- A caretaker lifts a robotic mower by this part, one on each side; 8,000 a year.
- Datum: the mower's middle, at the height of the two seats; x outward, y along, z up.
- Seats on the shell: y 99.5 to 128.8 mm and the same behind, x 75 to 142 mm. Their inner ends slant out to x 78 mm at y 128.8 mm, and their outer corners there are rounded at 25 mm. Screws of 3.5 mm come from below at x 89 and 121 mm, y ±113 mm.
- The shell under the hand is a hollow. In its middle it lies at z 0 as far as x 119 mm, and 16 mm lower beyond; at y ±45 mm both are 8 mm higher. Gloved fingers need 35 mm.
- A foil strip, 12 × 160 mm, must lie hidden along the grip to sense a hand. Its lead leaves at x 105, y 113 mm, and a welded cover shuts it in from below.
- 160 N upward at the middle of the grip.
- Sun, rain, and nothing taller than z 70 mm.

Two seats 200 mm apart and a hand between them suggest an arch on two feet. I mould it in PA6-GF30 for strength, as a channel with 2.6 mm walls, open below. The foil sticks to the channel's roof.

The strap is 21 mm wide at its crown, which stands 43 mm above the seats. At 6.5 mm deep there, it leaves 36.5 mm for the fingers over the shell's step at x 119, and 52.5 mm straight below. At y ±45 mm the strap's underside is 4.4 mm lower and the shell 8 mm higher, which leaves 40 mm straight below but only 24 mm over the step. So the outer fingers have their 35 mm under the strap, but not where their tips reach in past it. That misses the need: the strap must stand 11 mm higher, on taller feet and with its arch unchanged. Then 24 + 11 = 35 mm is left over the step, and the crown, at z 54 mm, stays under the 70 mm allowed. The pull acts at x 130, outside both screw rows, so the outer pair takes 160 × 41/32 = 205 N, about 103 N a screw. Bosses with pilots 11 mm deep give the threads their length.

Beside the feet the strap thins to under 4 mm. As a clamped arch it sees 160 × 200/32 = 1 N m there, about 50 MPa in the roof, which is 2.3 mm thick square to its slope. The shell's seats will give a little, so this needs a load test. Front and rear are alike, so the same moulding turned round fits the other side.

CAD program (build123d, mm):

```python
"""Handle. Here z counts from the ground: the seats, at z 0 in the brief, lie at z 157.5."""

import math
from functools import cache
from build123d import *

SIDES = (1, -1)  # the two feet, along y
STRAP_IN, STRAP_OUT, STRAP_TOP, STRAP_DEPTH = 119, 141.5, 200.5, 6.5
FOOT_REAR, FOOT_FRONT, FOOT_REAR_Z, FOOT_FRONT_Z, FOOT_R = 100, 128, 175, 167, 24
FOOT_END = (75.5, 78.7)  # x of the foot's inner end, at its rear and front edge
FOOT_SEAT, HANDLE_WALL = 157.5, 2.6
HANDLE_SCREWS = [(x, s * 113) for x in (89, 121) for s in SIDES]
PILOT = 2.8
BOSS_D = 7.4


def tan(degrees):
    return math.tan(math.radians(degrees))


def rod(d, z0, z1, at=(0, 0), draft=0.0):
    """A round pin along Z, d across at z0, that narrows towards z1 by its draft."""
    plane = Plane((*at, z0), x_dir=(1, 0, 0), z_dir=(0, 0, z1 - z0))
    length = abs(z1 - z0)
    return Solid.make_cone(d / 2, d / 2 - length * tan(draft), length, plane) if draft else Solid.make_cylinder(d / 2, length, plane)


def prism(outline, z0, z1, draft=0.0):
    """An outline set at z0 and drawn up or down to z1, narrowing by its draft."""
    face, way = outline.faces()[0], (0, 0, abs(z1 - z0))
    face = face if face.normal_at().Z > 0 else -face
    solid = Solid.extrude_taper(face, way, draft) if draft else Solid.extrude(face, way)
    return (solid if z1 > z0 else solid.mirror(Plane.XY)).moved(Location((0, 0, z0)))


def handle_plan(inset):
    """The strap with its two cross feet, from above."""
    rear, front = FOOT_REAR + inset, FOOT_FRONT - inset
    half = [(STRAP_IN + inset, rear), (FOOT_END[0] + inset, rear), (FOOT_END[1] + inset, front), (STRAP_OUT - inset, front)]
    with BuildSketch() as sketch:
        Polygon(*half[::-1], *[(x, -y) for x, y in half], align=None)
        fillet(sketch.vertices().group_by(Axis.X)[-1], FOOT_R - inset)
    return sketch.sketch


def under_strap(drop, foot_z=None):
    """All that lies under the handle's side view, lowered by 'drop'; with foot_z, under its lower edge."""
    with BuildPart() as part:
        with BuildSketch(Plane.YZ) as sketch:
            with BuildLine():
                if foot_z is None:
                    run = 180 - FOOT_REAR
                    end = (180, FOOT_REAR_Z - drop + (FOOT_FRONT_Z - FOOT_REAR_Z) * run / (FOOT_FRONT - FOOT_REAR))
                    knee, side = (FOOT_REAR, FOOT_REAR_Z - drop), [end]
                else:
                    knee, side = (FOOT_REAR - 0.35, FOOT_REAR_Z - drop + 3), [(FOOT_REAR + 0.45, foot_z), (180, foot_z)]
                ThreePointArc((-knee[0], knee[1]), (0, STRAP_TOP - drop), knee)
                Polyline(knee, *side, (180, 120), (-180, 120), *[(-y, z) for y, z in side[::-1]], (-knee[0], knee[1]))
            make_face()
            if foot_z is None:
                fillet([v for v in sketch.vertices() if abs(abs(v.X) - FOOT_REAR) < 0.01], 16 + drop)
        extrude(amount=200)
    return part.solid()


def handle_body(inset):
    with BuildPart() as part:
        add(prism(handle_plan(inset), FOOT_SEAT - 1 - inset, 205, 1))
        add(under_strap(inset), mode=Mode.INTERSECT)
        if not inset:
            top = [e for e in part.edges() if min((e @ t).Z for t in (0, 0.5, 1)) > FOOT_SEAT + 5 and (e @ 0.5).X > FOOT_END[1] + 5]
            fillet([e for e in top if abs((e @ 0).Y - (e @ 1).Y) > 0.01 or (e @ 0.5).X < STRAP_IN], 1.2)
    return part.solid()


@cache
def make_handle():
    with BuildPart() as handle:
        add(handle_body(0))
        add(handle_body(HANDLE_WALL), mode=Mode.SUBTRACT)
        add([rod(BOSS_D + 0.4, 180, FOOT_SEAT - 1, at, 0.6) & under_strap(HANDLE_WALL / 2) for at in HANDLE_SCREWS])
        add(under_strap(STRAP_DEPTH, FOOT_SEAT), mode=Mode.SUBTRACT)
        add([rod(PILOT + 0.1, FOOT_SEAT, FOOT_SEAT + 11.2, at, 0.6) for at in HANDLE_SCREWS], mode=Mode.SUBTRACT)
    return handle.part


result = make_handle()
```
